Fingers strike this one-unit key of a thin keyboard, 19.05 mm from its neighbours, and it must move 2.5 mm straight down and stop on a moulded frame. Taking the frame's top as z = 0 and the key's centre as origin, the frame is 1.8 mm thick and has a greased guide, 5.1 mm in bore, from z = −2.8 to 4.4, and two slots 1.7 × 4 mm at (8.475, 3) and (−8.475, −3); a rubber dome with a 4.8 mm top at z = −2.8 pushes the key up and gives way at about 0.6 N. The dome's mat lies at z = −5.7 and a folded screen comes down to z = 11.2; 228,000 keys are needed a year, for indoor use.

At 228,000 a year this is an injection moulding, and ABS bends enough for snap legs.

- **Cap:** 18.05 mm square, which leaves 1 mm between keys. It is 5.75 mm high, so at rest it stands 8.25 mm above the frame, about 3 mm below the folded screen. The top is dished by about 0.25 mm to centre the finger.
- **Stem:** 5 mm at the root, tapering to 4.8 for draft. It fills the 7.2 mm guide at rest and when pressed, and ends on the dome. A 3 mm bore keeps its wall near 1 mm, which limits sink marks.
- **Legs:** 0.9 mm thick, 4.3 mm long to the catch, with barbs that hook 0.35 mm under the frame. Passing the slot strains them 1.5 × 0.9 × 0.35 / 4.3² = 2.6 %, acceptable for ABS at assembly. Pressed, their tips stay 0.2 mm above the mat.
- **Skirt:** its edge meets the frame after 2.5 mm and stops the key.

CAD program (CadQuery, mm):

```python
"""Letter key. z = 0 is the skirt's edge, which at rest lies 2.5 mm above the frame's top."""

import math

import cadquery as cq

T = 1.0
TRAY_Z = 2
FLOOR_Z = TRAY_Z + T
BOARD_POST_H = 7
PITCH = 19.05
KEY_GAP = 1
KEY_H, KEY_DISH, KEY_RIM, KEY_WALL, KEY_TAPER, KEY_TRAVEL = 6, 0.5, 0.7, 1.1, 23, 2.5
KEY_CEILING = 4.5
STEM_D = 5
STEM_BORE = 3
LEG_T, LEG_W, LEG_Y, LEG_FLARE, BARB, BARB_H = 0.9, 3.6, 3, 0.15, 0.5, 1.2
FILM_T = 0.1
FRAME_T = 1.8
FILM_Z = FLOOR_Z + T
MAT_Z = FILM_Z + 3 * FILM_T
FRAME_Z = TRAY_Z + BOARD_POST_H
KEY_Z = FRAME_Z + FRAME_T + KEY_TRAVEL
DOME_H = 3.7

w = d = PITCH - KEY_GAP
catch, stem_end = FRAME_Z - KEY_Z, MAT_Z + DOME_H - KEY_Z
leg_x, dish_r = (w - LEG_T) / 2, w * w / (8 * KEY_DISH)

cap = (
    cq.Workplane("XY")
    .rect(w, d)
    .extrude(KEY_RIM)
    .faces(">Z")
    .workplane()
    .rect(w, d)
    .extrude(KEY_H - KEY_RIM, taper=KEY_TAPER)
)
dish = (
    cq.Workplane("XZ")
    .moveTo(0, KEY_H - KEY_DISH + dish_r)
    .circle(dish_r)
    .extrude(d, both=True)
)
cap = cap.cut(dish).faces(">Z").edges().fillet(0.8)

cavity = (
    cq.Workplane("XY")
    .rect(w - 2 * KEY_WALL, d - 2 * KEY_WALL)
    .extrude(KEY_CEILING, taper=KEY_TAPER)
)
cap = cap.cut(cavity)

stem_h = KEY_CEILING - stem_end
stem = (
    cq.Workplane("XZ")
    .polyline([
        (STEM_BORE / 2, stem_end),
        (STEM_D / 2 - stem_h * math.tan(math.radians(0.55)), stem_end),
        (STEM_D / 2, KEY_CEILING),
        (STEM_BORE / 2 - stem_h * math.tan(math.radians(0.6)), KEY_CEILING),
    ])
    .close()
    .revolve(360, (0, 0, 0), (0, 1, 0))
)
cap = cap.union(stem)

root = (0, leg_x - 0.05, LEG_T + 0.1, LEG_W)
neck = (catch, leg_x + LEG_FLARE, LEG_T, LEG_W - 0.1)
barb = (catch, leg_x + LEG_FLARE + BARB / 2, LEG_T + BARB, LEG_W - 0.1)
tip = (catch - BARB_H, leg_x, LEG_T - 0.4, LEG_W - 0.2)
for (z0, x0, t0, wide0), (z1, x1, t1, wide1) in ((root, neck), (barb, tip)):
    section = (
        cq.Workplane("XY", origin=(x0, LEG_Y, z0))
        .rect(t0, wide0)
        .workplane(offset=z1 - z0)
        .center(x1 - x0, 0)
        .rect(t1, wide1)
        .loft()
    )
    cap = cap.union(section).union(section.rotate((0, 0, 0), (0, 0, 1), 180))

result = cap
```
